A power receptacle has to stand on the flat top of a motor housing, and this block joins the two. Datum: the block's underside, on the receptacle's axis; x across, y rearward, z up.

- Below: a flat 42 mm wide that ends at y 19.5, with a 0.4 mm gasket between. In it lies a well for the leads, 25.6 mm long in y and 18.6 wide with round ends, with a 9 mm wide bay out to an earth screw at (11.5, 5.5). M3 threads at (12.4, -7.5) and (-12.4, 7.5).
- Above: a 38 mm square receptacle base on a 0.8 mm gasket, M3 screws on a 29.4 mm square. Its 28.6 mm barrel hangs 11 mm below the base, and its live solder cups 14 mm.
- The receptacle's seat may lie at most 25 mm up.
- IP67 inside; 12,000 a year.

The barrel decides the height. With the seat at 13 mm and its gasket above, the barrel ends 2.8 mm over the underside, just clear of a 2.5 mm floor. The solder cups hang lower still, so the floor is opened to the shape of the well, bay included.

The block is an A380 die casting, 40 mm wide and 42 long, ending flush with the housing. Its pocket is 33.6 mm square. Four 7 mm bosses in the corners take the receptacle's screws, threaded 7.5 mm deep and cored first to lead the drill.

Two countersunk M3 screws hold the block from inside the pocket. The receptacle then covers them, so they need no seals, and their flat heads stay below the barrel. The front top edge is rounded to 5 mm. Both joint faces are milled for their gaskets; the sides keep 1.5° of draft.

CAD program (CadQuery, mm):

```python
"""Connector block."""

import math
import cadquery as cq

FLANGE_T = 10
STOCK = 0.5
DRAFT_OUT, DRAFT_IN = 1.5, 3  # on short walls
CLEAR = {3: 3.4, 4: 4.5, 6: 6.6}
PITCH = {3: 0.5, 4: 0.7, 5: 0.8, 6: 1, 8: 1.25}
DRILL_POINT = 140
HOUSING_L = 176
SEAM = -FLANGE_T - HOUSING_L
POWER_Z = -166.5
SOCKET_HOLES = 29.4
SOCKET_THREAD_DEPTH = 7.5
BLOCK_W, BLOCK_L, BLOCK_H, BLOCK_CORNER, BLOCK_NOSE_R = 40, 42, 13, 2, 5
BLOCK_SHIFT = SEAM + BLOCK_L / 2 - POWER_Z  # its middle lies this far ahead of the receptacle
BLOCK_POCKET, BLOCK_FLOOR, BLOCK_BOSS_D = 33.6, 2.5, 7
BLOCK_SCREW_AT, COUNTERSINK_D = (12.4, -7.5), 6.8  # across and rearward, well off the line of the phase contacts
WELL_W = 18.6
WELL_L = 25.6
EARTH_AT, EARTH_SEAT_D = (11.5, 5.5), 9  # across and rearward, on the floor of the well


def lean(depth, angle):
    """What a wall of that draft gains or loses over a depth."""
    return depth * math.tan(math.radians(angle))


def corners(across, along):
    return [(sx * across / 2, sy * along / 2) for sx, sy in ((-1, -1), (1, -1), (1, 1), (-1, 1))]


def hanging(outline, top, bottom, angle):
    """An outline drawn down from z = top to bottom, leaning inward by its draft."""
    wall = cq.Workplane("XY").placeSketch(outline).extrude(top - bottom, taper=angle)
    return wall.mirror("XY", (0, 0, top / 2))


def drill_depth(size, thread_depth):
    return thread_depth + 1.6 * PITCH[size]


def tapped(size, depth):
    """The room of a blind tapped hole, downward from z = 0."""
    core, deep = (size - PITCH[size]) / 2, drill_depth(size, depth)
    return (
        cq.Workplane("XZ")
        .polyline([
            (0, 0),
            (size / 2, 0),
            (size / 2, -depth),
            (core, -depth),
            (core, -deep),
            (0, -deep - lean(core, 90 - DRILL_POINT / 2)),
        ])
        .close()
        .revolve(360, (0, 0), (0, 1))
    )


BLOCK_SCREWS = [BLOCK_SCREW_AT, (-BLOCK_SCREW_AT[0], -BLOCK_SCREW_AT[1])]
SOCKET_SCREWS = corners(SOCKET_HOLES, SOCKET_HOLES)


def well_outline(grow=0):
    """The room under the power receptacle's solder cups, with a bay for the earth screw; y runs rearward."""
    return (
        cq.Sketch()
        .slot(WELL_L - WELL_W, WELL_W + 2 * grow, angle=90)
        .push([(EARTH_AT[0] / 2, EARTH_AT[1])])
        .slot(EARTH_AT[0], EARTH_SEAT_D + 2 * grow)
        .reset()
        .clean()
    )


def block_casting(stock=STOCK):
    """The connector block as it leaves the die, which parts at the underside."""
    top = BLOCK_H + stock
    outline = cq.Sketch().rect(BLOCK_W + 0.2, BLOCK_L).vertices().fillet(BLOCK_CORNER).reset()
    casting = (
        cq.Workplane("XY", origin=(0, -BLOCK_SHIFT, -stock))
        .placeSketch(outline)
        .extrude(top + stock, taper=DRAFT_OUT)
    )

    nose = -BLOCK_SHIFT - BLOCK_L / 2 + lean(top - BLOCK_NOSE_R, DRAFT_OUT)
    rounding = (
        cq.Workplane("YZ")
        .moveTo(nose - 1, top - BLOCK_NOSE_R)
        .rect(BLOCK_NOSE_R + 1, BLOCK_NOSE_R + 1, centered=False)
        .extrude(BLOCK_W, both=True)
        .cut(
            cq.Workplane("YZ")
            .moveTo(nose + BLOCK_NOSE_R + 0.1, top - BLOCK_NOSE_R - 0.1)
            .circle(BLOCK_NOSE_R + 0.2)
            .extrude(BLOCK_W + 1, both=True)
        )
    )
    casting = casting.cut(rounding)

    pocket = (
        cq.Sketch()
        .rect(BLOCK_POCKET, BLOCK_POCKET)
        .push(SOCKET_SCREWS)
        .circle(BLOCK_BOSS_D / 2, mode="s")
        .reset()
        .clean()
        .vertices()
        .fillet(1.5)
        .reset()
    )
    casting = casting.cut(
        cq.Workplane("XY", origin=(0, 0, top))
        .placeSketch(pocket)
        .extrude(BLOCK_FLOOR - top, taper=2.5)
    )
    casting = casting.edges(
        cq.selectors.BoxSelector(
            (-BLOCK_W, -BLOCK_L, BLOCK_FLOOR - 0.01), (BLOCK_W, BLOCK_L, BLOCK_FLOOR + 0.01)
        )
    ).fillet(0.5)
    return casting.cut(hanging(well_outline(0.15), BLOCK_FLOOR + 1, -stock, DRAFT_IN))


block = block_casting().intersect(
    cq.Workplane("XY").box(2 * BLOCK_W, 2 * BLOCK_L, BLOCK_H, centered=(True, True, False))
)
block = (
    block.copyWorkplane(cq.Workplane("XY", origin=(0, 0, BLOCK_FLOOR)))
    .pushPoints(BLOCK_SCREWS)
    .cskHole(CLEAR[3], COUNTERSINK_D, 90)
)
socket_thread = tapped(3, SOCKET_THREAD_DEPTH)
for x, y in SOCKET_SCREWS:
    block = block.cut(socket_thread.translate((x, y, BLOCK_H)))

result = block
```
